- End of the inner half of a folding spray boom. The outer half swings through 180 degrees, from doubled back to straight.
- Datum: centre of the end face, z along the boom. The pivot crosses the face's edge at y = -12 mm and is upright in flight.
- Inner tube: 18 mm outside, with a 2.6 mm hole 20 mm from its end, toward +y.
- Outer block: 24 mm square; cheeks 11.9 mm apart, rounded to 5.5 mm about the pivot; two corner notches at its +y side, 5.3 x 5.3 mm and 10.3 mm deep, with a 2.2 mm radius where the floor meets the wall nearer the pivot.
- Pivot bushes: two, flanged, 6 mm outside and 4 mm long, flanges 0.8 mm.
- Latch: a leaf on the +y side, with two 3.4 mm holes at x = ±4, z = -11 mm.
- Load: 0.25 kg, centred 0.25 m out.
- 600 a year, for wet outdoor use.

With the pivot upright, the outer half's 0.6 N m tries to twist the joint across its pivot, and a single knuckle would let the boom droop. Two prongs, 5 x 5 x 10 mm, therefore reach into the other block's notches with 0.3 mm of play. Their tips are rounded to a 2.4 mm radius to clear the 2.2 mm radius at the bottom of each notch; a square tip would foul it by 0.5 mm.

The part is milled from 6061, as a 24 mm square block 48 mm long. The knuckle on its edge is 10 mm thick; with both flanges it measures 11.6 mm and fits the 11.9 mm gap. Pockets of 7.8 mm radius on either side of it clear the turning cheeks.

The tube is bonded 32 mm deep in an 18.2 mm bore, and an M2.5 screw through its hole keeps its angle. Two M3 threads, 9 mm deep, take the latch. There is also a shallow round hollow in the end face.

The model, in build123d:

```python
"""Knee tongue. On the inner tube (axis z, end face z = 0); its two prongs steady the other block when the boom is straight."""

from build123d import *

PITCH = {2.5: 0.45, 3: 0.5, 4: 0.7, 5: 0.8}
KEY_D = 2.5
GLUE_PLAY, LEAD_IN = 0.2, 0.5
COLLAR_THREAD = 9
BOOM_D = 18
BLOCK_W = 24
BLOCK_L = 48
KNEE_FLOOR = 16
BLOCK_KEY = 12
KNEE_BUSH = (6, 4, 9, 0.8)
KNEE_R, KNEE_T, KNEE_BLEND, KNEE_ROOM, PRONG, PRONG_H = 5.5, 10, 2.2, 7.8, 5, 10
KNEE_MOUTH, KNEE_MOUTH_AT = (12, 5), (0, 2)  # the round hollow in the end of each knee block
LATCH_SCREWS = [(-11, -4), (-11, 4)]
UP, DOWN = (0, 0, 1), (0, 0, -1)
ON = (Align.CENTER, Align.CENTER, Align.MIN)
UNDER = (Align.CENTER, Align.CENTER, Align.MAX)


def facing(at, way):
    """A place whose z axis points the given way."""
    return Location(Plane(at, z_dir=way))


def sink(diameter, depth):
    """A flat-bottomed hole down from each current location."""
    Cylinder(diameter / 2, depth, align=UNDER, mode=Mode.SUBTRACT)


def tube_seat(diameter, depth):
    """A blind bore with a lead-in, down from each current location."""
    sink(diameter, depth)
    Cone(diameter / 2 - LEAD_IN, diameter / 2 + LEAD_IN, 2 * LEAD_IN, align=UNDER, mode=Mode.SUBTRACT)


def pilot_depth(thread, depth):
    return depth + 3 * PITCH[thread]


def tap(thread, depth):
    """A blind thread down from each current location, with its deeper tapping hole."""
    sink(thread, depth)
    sink(round(thread - PITCH[thread], 1), pilot_depth(thread, depth))


LATCH_SEAT = Location(Plane((0, BLOCK_W / 2, 0), x_dir=UP, z_dir=(0, 1, 0)))  # the face of a knee block that lies away from the knuckle


def knee_sketch():
    """A knee block from the side, with the knuckle on its corner."""
    with BuildSketch() as sketch:
        Rectangle(BLOCK_W, BLOCK_L, align=(Align.CENTER, Align.MAX))
        with Locations((-BLOCK_W / 2, 0)):
            Circle(KNEE_R)
        fillet([v for v in sketch.vertices() if (Vector(v) - Vector(-BLOCK_W / 2, 0)).length < KNEE_R + 0.1 and v.X > -BLOCK_W / 2 - 0.1 and v.Y < 0.1], KNEE_BLEND)
    return sketch.sketch


def knee_holes(pivot):
    with Locations(facing((0, 0, -BLOCK_L), DOWN)):
        tube_seat(BOOM_D + GLUE_PLAY, BLOCK_L - KNEE_FLOOR)
    with Locations(KNEE_MOUTH_AT):
        sink(*KNEE_MOUTH)
    with Locations(facing((0, -BLOCK_W / 2, 0), (1, 0, 0))):
        Hole(pivot / 2)
    with Locations(facing((0, BLOCK_W / 2, BLOCK_KEY - BLOCK_L), (0, 1, 0))):
        sink(KEY_D, BLOCK_W / 2)


with BuildPart() as knee:
    extrude(Plane.YZ * knee_sketch(), BLOCK_W / 2, both=True)
    with Locations(*[facing((s * BLOCK_W / 2, -BLOCK_W / 2, 0), (s, 0, 0)) for s in (-1, 1)]):
        sink(2 * KNEE_ROOM, (BLOCK_W - KNEE_T) / 2)
    with Locations((0, (BLOCK_W - PRONG) / 2)), GridLocations(BLOCK_W - PRONG, 0, 2, 1):
        Box(PRONG, PRONG, PRONG_H, align=ON)
    fillet(knee.edges().filter_by(Axis.X).group_by(Axis.Z)[-1], 2.4)
    knee_holes(KNEE_BUSH[0])
    with Locations(*[LATCH_SEAT * Pos(x, y) for x, y in LATCH_SCREWS]):
        tap(3, COLLAR_THREAD)

result = knee.part
```
